- Holds motor, gear shafts and a position switch of the drive that twists a toy robot's torso. It turns with the torso.
- Datum: waist axis at the motor's mounting face; x right, y forward, z up. Gears hang below; the motor stands above.
- Central gear: 37 mm across, lowest face at z = −14.6; its 18 mm hub rises to z = 1 and turns in this part.
- Steel pins, 2 × 14 mm, at (20.2, −8.2), (29.7, 1.4) and (19.4, 10.1). Their gears start 7.6, 4.8 and 2.0 below the datum.
- Motor at (30.3, 15.9): 20.1 mm round with flats 15.1 apart, 25 long, 6.1 mm nose.
- Switch with two 2 mm holes, 4.2 apart along y, centred at (−14.6, 18), underside at z = 1.
- A separate lid closes it at z = −15.
- Room: x ±43, y −21.5 to 28, up to z = 40.
- Ribs inside the torso, two behind and one ahead, hold case and lid between y = −20.85 and 27.45 and between z = −16.65 and 0.05, and keep them from turning in it.
- Torque up to 0.25 N m. Greased. 100,000 a year.

One moulding that places every shaft keeps the gear centres true without adjustment. I choose nylon 6 because the same piece must flex as a motor clip and run against a greased hub.

It is a tub 15 mm deep with a 1.6 mm floor, 63 by 48 mm, which fits the torso. The hub turns in an 18.35 mm bore in the floor.

Posts, 4.4 mm across, carry the pins in blind 2.04 mm holes. Each ends 0.1 mm short of its gear and so sets that gear's level.

The motor is held without screws. Two arms run up its round sides and hook over its far end, and two ribs grip its flats against the torque. Windows in the floor let the mould form the hooks without slides.

A 1 mm pad with two pegs, 2.09 mm thick for the switch's 2 mm holes, holds the switch by a light press. Two bosses in opposite corners take the lid's 2.2 mm screws.

The part in CadQuery (millimetres):

```python
"""Waist gear case, drawn upside down: the origin is the brief's datum, but z points down and y backward."""

import math
from itertools import accumulate
import cadquery as cq

THIN = 1.6  # gear cases and ribs
DRAFT = 0.7  # ribs, bosses and bores
PLAY = 0.15  # between moulded pieces that only locate each other
SCREWS = {2.6: (2.0, 2.9, 5.4, 5.6), 2.2: (1.7, 2.4, 4.6, 4.7)}
MODULE, PINION, GEAR, WAIST_GEAR = 0.5, 15, 39, 72
WAIST_PINION, PINION_SHIFT = 10, 0.35  # on the waist motor; its profile is shifted against undercut
MESH = MODULE * (PINION + GEAR) / 2
FIRST_LEVEL = 2
LEVEL_STEP = 2.8
WAIST_EXTRA = 2  # the waist's last stage is wider by so much, and with it its pins and its case
CASE_DEEP = 13
PIN_FEET = (1.6, 1, 1)
MOTOR_D = 20.1
MOTOR_FLATS = 15.1
MOTOR_LONG = 25
WAIST_CASE_Z = 105.5
WAIST_CHAIN = (-22, 45, 140, 28)  # the way from each axis of the waist train to the next, from the spindle out
WAIST_OUTLINE = [(-21, -20.7, 4), (32, -20.7, 6), (42, -6, 6), (42, 27.3, 4), (-21, 27.3, 4)]
WAIST_SCREWS = [(-17.6, -17.3), (38.6, 23.9)]
WAIST_MOTOR_TURN = -48
GEAR_HUB = 18
CLUTCH_Z = 106.5
SWITCH_L = 8
SWITCH_T = 5
SWITCH_PITCH = 4.2
SWITCH_HINGE = (4, 3)
SWITCH_REACH = 14
SWITCH_NOSE = 1.5
CLUTCH_COIL = (16.4, 1.3)


def tan(degrees):
    return math.tan(math.radians(degrees))


def polar(radius, degrees):
    return cq.Vector(radius * math.cos(math.radians(degrees)), radius * math.sin(math.radians(degrees)), 0)


WAIST_CASE = cq.Location((0, 0, WAIST_CASE_Z), (1, 0, 0), 180)  # it hangs upside down, motor on top
WAIST_MESHES = (MODULE * (PINION + WAIST_GEAR) / 2, MESH, MESH, MODULE * ((WAIST_PINION + GEAR) / 2 + PINION_SHIFT))
WAIST_AXES = list(accumulate([polar(mesh, -way) for mesh, way in zip(WAIST_MESHES, WAIST_CHAIN)], initial=cq.Vector(0, 0, 0)))
CLUTCH_R = CLUTCH_COIL[0] / 2 + PLAY + THIN


def switch_angle(travel):
    return math.degrees(math.asin(travel / SWITCH_REACH))


def switch_frame(nose, way, travel):
    """A leaf switch that lies flat; pressed so far, its blades point along way and have their nose at a point."""
    return (
        cq.Location(nose, (0, 0, 1), way)
        * cq.Location((-SWITCH_REACH, 0, -SWITCH_T / 2), (0, 0, 1), switch_angle(travel))
        * cq.Location((-SWITCH_HINGE[0], -SWITCH_HINGE[1], 0))
    )


CENTRE_PRESS = 0.8
CENTRE_NOSE = (-CLUTCH_R - SWITCH_NOSE - 0.1 - CENTRE_PRESS, 0, CLUTCH_Z + SWITCH_T / 2)
CENTRE_SWITCH = switch_frame(CENTRE_NOSE, -90 - switch_angle(CENTRE_PRESS), CENTRE_PRESS)


def peg(x, y, tip, d, length):
    """A round boss, d across at its tip, that points up and widens toward its root."""
    return cq.Workplane(obj=cq.Solid.makeCone(d / 2 + length * tan(DRAFT), d / 2, length, cq.Vector(x, y, tip - length)))


def rod(x, y, z, d, length):
    return cq.Workplane("XY", origin=(x, y, z)).circle(d / 2).extrude(length)


def rib(xs, ys, root, tip, draft=DRAFT):
    """A rib or pocket along z: its sizes hold at its tip, and it widens toward its root."""
    length, width = abs(xs[1] - xs[0]), abs(ys[1] - ys[0])
    grow = 2 * abs(tip - root) * tan(draft)
    return (
        cq.Workplane("XY", origin=(sum(xs) / 2, sum(ys) / 2, root))
        .rect(length + grow, width + grow)
        .workplane(offset=tip - root)
        .rect(length, width)
        .loft(ruled=True)
    )


def about(middle, size):
    return middle - size / 2, middle + size / 2


def outline(corners, level, inset=0):
    """A closed line through corners (x, y, radius), moved inward by inset."""
    points = [cq.Vector(x, y, level) for x, y, _ in corners]
    arcs = []
    for k, corner in enumerate(corners):
        a = (points[k] - points[k - 1]).normalized()
        b = (points[(k + 1) % len(points)] - points[k]).normalized()
        turn = a.getAngle(b)
        point = points[k] + (b - a) * (inset / math.sin(turn))
        radius = corner[2] - inset
        reach = radius * math.tan(turn / 2)
        middle = point + (b - a).normalized() * (radius * (1 / math.cos(turn / 2) - 1))
        arcs.append((point - a * reach, middle, point + b * reach))
    edges = []
    for k, arc in enumerate(arcs):
        edges += [cq.Edge.makeLine(arcs[k - 1][2], arc[0]), cq.Edge.makeThreePointArc(*arc)]
    return cq.Wire.assembleEdges(edges)


def drawn(corners, start, end, inset=0, draft=DRAFT):
    """An outline extruded from one level to another, narrowing by its draft."""
    wires = [outline(corners, start, inset), outline(corners, end, inset + abs(end - start) * tan(draft))]
    return cq.Workplane(obj=cq.Solid.makeLoft(wires, True))


def turned(profile, start=(0, 0, 0)):
    """A profile (radius, height) revolved about a vertical axis."""
    return cq.Workplane("XZ", origin=start).polyline(profile).close().revolve(360, (0, 0, 0), (0, 1, 0))


def pilot(mouth, depth, size=2.6):
    """The hole for a thread-forming screw, with its lead-in."""
    r = SCREWS[size][0] / 2 + 0.04
    return turned([(0, 0.1), (r + 0.4, 0.1), (r, -0.3), (r - depth * tan(0.55), -depth), (0, -depth)], mouth)


def switch_mount(frame, floor):
    """A pad with two pegs, for a leaf switch that lies flat over a floor."""
    mount = rib(about(0, SWITCH_L - 0.6), about(0, 2.6), floor - 0.5 - frame.toTuple()[0][2], 0)
    for side in (-1, 1):
        mount = mount.union(turned([(0, -0.5), (1.045, -0.5), (1.045, 2.8), (0.7, 3.4), (0, 3.4)], (side * SWITCH_PITCH / 2, 0, 0)))
    return mount


def gear_level(k):
    return FIRST_LEVEL + k * LEVEL_STEP


def gear_case(plan, axes, screws, motor_turn, deep=CASE_DEEP):
    """A tub with posts for three gear pins, two screw bosses, and a clip for the motor under its floor."""
    r, flat = MOTOR_D / 2 + 0.05, MOTOR_FLATS / 2 + 0.05

    cavity = drawn(plan, deep, THIN, THIN - 0.1, 0.55)
    for x, y in screws:
        cavity = cavity.cut(peg(x, y, deep, SCREWS[2.2][2], deep))
    case = drawn(plan, deep, 0, 0, 0.55).cut(cavity)

    for k, axis in enumerate(reversed(axes[1:4])):
        case = case.union(peg(axis.x, axis.y, gear_level(k) - 0.1, 4.4, gear_level(k) - 1))

    for side in (-1, 1):
        clip = (
            cq.Workplane("XZ")
            .polyline([
                (side * (r + 1.7), 1),
                (side * (r + 1.3), -MOTOR_LONG - 2.4),
                (side * (r + 0.2), -MOTOR_LONG - 2.4),
                (side * (r - 0.65), -MOTOR_LONG - 0.5),
                (side * (r - 0.9), 1),
            ])
            .close()
            .extrude(3, both=True)
            .intersect(rib((-20, 20), about(0, 3.6), 2, -MOTOR_LONG - 3, 0.55))
        )
        stop = rib(about(0, 7), (side * flat, side * (flat + 1.3)), 1, -2.8)
        slot = rib((side * (r - 1.1), side * r), about(0, 4.4), THIN + 0.1, -MOTOR_LONG - 0.05, 0.55)
        stop, clip, slot = [part.rotate((0, 0, 0), (0, 0, 1), motor_turn).translate(axes[-1]) for part in (stop, clip, slot)]
        case = case.union(stop).union(clip).cut(slot)

    for axis, foot in zip(axes[1:4], PIN_FEET):
        case = case.cut(rod(axis.x, axis.y, foot, 2.04, 10))
    case = case.cut(rod(axes[-1].x, axes[-1].y, -1, 6.2, 4))
    for x, y in screws:
        case = case.cut(pilot((x, y, deep), CASE_DEEP - 1.2, 2.2))
    return case


def upside_down(points):
    return [(x, -y, *rest) for x, y, *rest in points]


case = gear_case(upside_down(WAIST_OUTLINE), WAIST_AXES, upside_down(WAIST_SCREWS), -WAIST_MOTOR_TURN, CASE_DEEP + WAIST_EXTRA)

# the half turn of WAIST_CASE is its own inverse
mount = switch_mount(CENTRE_SWITCH, WAIST_CASE_Z).val().moved(WAIST_CASE * CENTRE_SWITCH)
case = case.union(cq.Workplane(obj=mount))

result = case.cut(rod(0, 0, -1, GEAR_HUB + 0.35, 4))
```
